Behind the front lip of a round ABS meter case sits a 2 mm acrylic pane, cemented to the lip from inside. A thumb push on the pane pulls that joint apart. This part backs the pane. Distances run inward from the pane's rear face.

- Pane radius 29.9 mm; the lip's opening has a radius of 28.4 mm.
- Case bore radius 30.12 mm at the pane, widening by 0.6° a side.
- The dial's face is 2.9 mm behind the pane. Screws and washers on it reach out to a radius of 28.0 mm.
- Push of 50 N on the pane.
- Must not show through the window from straight ahead, nor stand out against the white dial from an angle.
- Quantity: 20,000 a year.

The push has to go into the case wall, so this is a plain ring cemented into the bore. Moulded in ABS, it takes the same cement as the case; in white, it blends with the dial when seen at an angle.

The outer radius is 30.05 mm, which leaves 0.07 to 0.10 mm for cement. The inner radius is 28.6 mm. That hides the ring 0.2 mm behind the lip, clears the dial's washers by 0.6 mm and still supports a 1.3 mm band of the pane.

At 2.5 mm high it stops 0.4 mm short of the dial. The cemented area is 2π × 30.05 × 2.5 = 472 mm², so 50 N shears the joint at only 0.11 MPa. Both faces are flat, with no step to locate.

The part in FreeCAD (millimetres):

```python
"""Window ring."""

import FreeCAD as App
import Part
from FreeCAD import Vector

BORE_R = 30.1
KEEPER_R = 28.6
KEEPER_H = 2.5
CEMENT = 0.05

bore = 2 * KEEPER_R
outside = 2 * (BORE_R - CEMENT)
height = KEEPER_H

result = Part.makeCylinder(outside / 2, height).cut(Part.makeCylinder(bore / 2, height))
Part.show(result)
```
